The block guides eight wires of a network cable into metal forks. Datum, in mm: board top z 0, jack face y 0.

- Forks: 0.4 thick in x, 3.0 wide, 2.4 at the top, 8.2 high; at x ±5.15, y 17.1, 20.9, 24.7 and 28.5. Each tip opens by up to 0.3.
- Wires: 1 over the insulation, laid along x, centres at z 5.8. Cable: 6, from behind.
- Impact tool: 100 N; its knife trims each wire at the outer side.
- Tray: 13.5 wide inside at y 12.3, 13.9 at y 32; walls up to z 4.4. Windows 2.6 long at y 21.45 and 27.45, z 1.15 to 3.25.
- Board: 1.2 thick, ends at y 30.4 and must not slide back. Behind it, below z -1.2, the tray is 13.0 wide inside, with its floor at z -1.95.
- Cover: skirts 14.5 apart inside, end walls 15.8 apart about y 22.8, down to z 10.2. Hooks there reach in to x ±6.7 at z 7.2. Ribs, 1.2 thick, enter each slot at x 3.3 to 4.4, down to z 6.4.
- V-0.

Tool blows call for a tough resin, so the block is moulded in PC V0. Core blades from below form the fork slits, and two slides form the barbs and the undersides of ledges and lugs.

Each slot is 0.95 mm wide, to grip 1 mm insulation, and its floor at z 5.3 stops the wire at the right height. The slots flare upward, which leaves five pointed towers a row to part the pairs. The slits are 3.0 mm wide at the top, so the 2.4 mm fork tips can open, and they end below in funnels that find the forks.

Ledges level with the slot floors rest on the tray's walls and give the knife something to cut against. A channel 6.8 mm wide takes the cable.

Four barbs, 0.7 mm proud, snap into the windows. A lip behind the board shuts it in. Lugs on the middle towers reach x 7.1, so the cover's hooks catch by 0.4 mm. Each slot widens at its inner end for the cover's rib.

The model, in CadQuery:

```python
"""Block. Heights here count from the lower edge of the jack's face, so the board's top is at z 2.6."""

import math

import cadquery as cq

DRAFT = 0.6
PLAY = 0.1
TRAY_Y = 12.3
LENGTH = 32
WIDTH = 16.8
WALL = 1.2
FLOOR_Z = 0.95
TAILS_W = 12.6
TRAY_TOP = 7
TRAY_W = 13.5
BOARD_Z = 1.4
BOARD_T = 1.2
BOARD_END = 30.4
BOARD_TOP = BOARD_Z + BOARD_T
SHOULDER_Y = TRAY_Y + PLAY
MID_Y, SLOT_PITCH, ROW_X = 22.8, 3.81, 5.15
SLOT_Y = [MID_Y + (k - 1.5) * SLOT_PITCH for k in range(4)]
ROWS = {ROW_X: (1, 2, 5, 4), -ROW_X: (8, 7, 6, 3)}  # pins from front to rear
IDC_AT = {pin: (x, y) for x, pins in ROWS.items() for pin, y in zip(pins, SLOT_Y)}
IDC_W = 3
IDC_TOP = 10.8
BLOCK_W, BLOCK_END, CHANNEL_W, SHOULDER_Z, END_LEAN = TRAY_W - 2 * PLAY, 31.8, 6.8, 12.6, 8
SLOT_W, SLOT_Z, FUNNEL_Z, PEAK_Z, PEAK_LAND, PEAK_BEVEL = 0.95, 7.9, 11, 14.6, 0.6, (0.7, 2.4)
LEDGE_OUT, LEDGE_L, LEDGE_GAP = 0.85, 17.6, 1.7
LUG_X, LUG_Z, LUG_H = 7.1, 10.3, 2
CHANNEL_Z, SLIT_W, SLIT_MOUTH, SLIT_LEAD = 6.6, 0.6, 1.5, 0.8
BARB_Y = (21.5, 27.5)
BARB_L, BARB_OUT, BARB_Z, BARB_H, BARB_LAND = 2.4, 0.7, 5.6, 1.8, 0.6
CAP_L = 18
CAP_T = 1.1
CAP_INSIDE = CAP_L - 2 * CAP_T
STUFFER_Z = 9
RIB_T = 1.2
STUFFER_X = 4.4
HOOK_LAND = 0.3


def across(y, z=0):
    """The section plane at y, facing the front, with its origin at height z."""
    return cq.Workplane("XZ", origin=(0, y, z))


def level(z, y=0):
    """The level plane at height z, with its origin at y."""
    return cq.Workplane("XY", origin=(0, y, z))


def lean(height, angle=DRAFT):
    """How far a face at this angle from upright leans over the height."""
    return height * math.tan(math.radians(angle))


def flare(points, width, length, z, height):
    """Blocks of the given size at z that widen by the draft towards z + height."""
    spread = 2 * lean(abs(height))
    return (
        level(z + height)
        .pushPoints(points)
        .rect(width + spread, length + spread)
        .extrude(-height, taper=DRAFT)
    )


def block_slits():
    """A slit for each fork, with a funnel at its mouth"""
    points = list(IDC_AT.values())
    slits = flare(points, SLIT_W, IDC_W, IDC_TOP + 2 * PLAY, BOARD_TOP - IDC_TOP - 2 * PLAY)
    mouths = (
        level(BOARD_TOP)
        .pushPoints(points)
        .rect(SLIT_MOUTH, IDC_W + 3 * PLAY)
        .extrude(SLIT_LEAD, taper=30)
    )
    return slits.union(mouths)


slits, side, lip = block_slits(), BLOCK_W / 2, BOARD_END + PLAY / 2

block = (
    level(BARB_Z, SHOULDER_Y)
    .rect(BLOCK_W, BLOCK_END - SHOULDER_Y, centered=(True, False))
    .extrude(PEAK_Z - BARB_Z, taper=DRAFT)
)
crest = side - lean(PEAK_Z - BARB_Z)
bevel_in, bevel_down = PEAK_BEVEL
bevels = (
    across(0)
    .polyline(
        [
            (crest - bevel_in, PEAK_Z),
            (crest + lean(bevel_down), PEAK_Z - bevel_down),
            (WIDTH / 2, PEAK_Z - bevel_down),
            (WIDTH / 2, PEAK_Z),
        ]
    )
    .close()
    .extrude(-LENGTH)
    .mirror("YZ", union=True)
)
block = block.cut(bevels).union(
    level(BOARD_TOP, SHOULDER_Y).box(
        BLOCK_W, BLOCK_END - SHOULDER_Y, BARB_Z - BOARD_TOP, centered=(True, False, False)
    )
)

# Ledges that lie on the tray's walls; the tool's knife trims the wires on them
block = block.union(
    level(TRAY_TOP, MID_Y)
    .rarray(1, (LEDGE_L + LEDGE_GAP) / 2, 1, 2)
    .rect(BLOCK_W + 2 * LEDGE_OUT, (LEDGE_L - LEDGE_GAP) / 2)
    .extrude(SLOT_Z - TRAY_TOP)
)

# Shoulders under the cap's end walls, which the end towers lead in; the front wall shuts off the jack's spring contacts ahead of it
rise = PEAK_Z - SHOULDER_Z
reach = (CAP_INSIDE - 3 * PLAY) / 2
reach_top = reach - lean(rise, END_LEAN)
block = block.cut(
    cq.Workplane("YZ")
    .polyline(
        [
            (SHOULDER_Y + WALL + lean(rise), SHOULDER_Z),
            (MID_Y - reach, SHOULDER_Z),
            (MID_Y - reach_top, PEAK_Z),
            (SHOULDER_Y + WALL, PEAK_Z),
        ]
    )
    .close()
    .polyline(
        [
            (MID_Y + reach, SHOULDER_Z),
            (LENGTH, SHOULDER_Z),
            (LENGTH, PEAK_Z),
            (MID_Y + reach_top, PEAK_Z),
        ]
    )
    .close()
    .extrude(WIDTH / 2, both=True)
)

# Cable channel
block = block.cut(
    flare([(0, SHOULDER_Y + WALL + PLAY + LENGTH / 2)], CHANNEL_W, LENGTH, CHANNEL_Z, PEAK_Z)
)

# Wire slots; their funnels leave the pointed towers
flank = FUNNEL_Z - SLOT_Z
slot = (
    cq.Workplane("YZ")
    .moveTo(0, SLOT_Z)
    .lineTo(SLOT_W / 2, SLOT_Z)
    .line(flank * math.sin(math.radians(DRAFT)), flank * math.cos(math.radians(DRAFT)))
    .tangentArcPoint(((SLOT_PITCH - PEAK_LAND) / 2, PEAK_Z), relative=False)
    .lineTo(0, PEAK_Z)
    .close()
    .extrude(WIDTH / 2, both=True)
    .mirror("XZ", union=True)
)
for y in SLOT_Y:
    block = block.cut(slot.translate((0, y, 0)))
block = block.cut(slits)

# Lugs for the cap's hooks on the middle towers
block = block.union(
    across(MID_Y, LUG_Z)
    .polyline([(side - PLAY, 0), (LUG_X, 0), (LUG_X, HOOK_LAND), (side - PLAY, LUG_H)])
    .close()
    .extrude(LEDGE_GAP / 2, both=True)
    .mirror("YZ", union=True)
)

# Room for the cap's ribs at the inner end of each slot
block = block.cut(
    flare(
        [(0, y) for y in SLOT_Y],
        2 * (STUFFER_X + PLAY),
        RIB_T + 4 * PLAY,
        STUFFER_Z - 3 * PLAY,
        PEAK_Z,
    )
)

# Hollow under the channel, and the lip that shuts the board in and centres the block
block = block.cut(
    level(BOARD_TOP, SHOULDER_Y + WALL).box(
        CHANNEL_W,
        lip - SHOULDER_Y - WALL,
        CHANNEL_Z - WALL - BOARD_TOP,
        centered=(True, False, False),
    )
)
block = block.union(
    level(BOARD_TOP, lip)
    .rect(TAILS_W + 2 * PLAY, BLOCK_END - lip, centered=(True, False))
    .extrude(FLOOR_Z - BOARD_TOP, taper=DRAFT)
)

# Barbs
for y in BARB_Y:
    block = block.union(
        across(y, BARB_Z)
        .polyline([(side, -BARB_H), (side + BARB_OUT, -BARB_LAND), (side + BARB_OUT, 0), (side, 0)])
        .close()
        .extrude(BARB_L / 2, both=True)
        .mirror("YZ", union=True)
    )

result = block
```
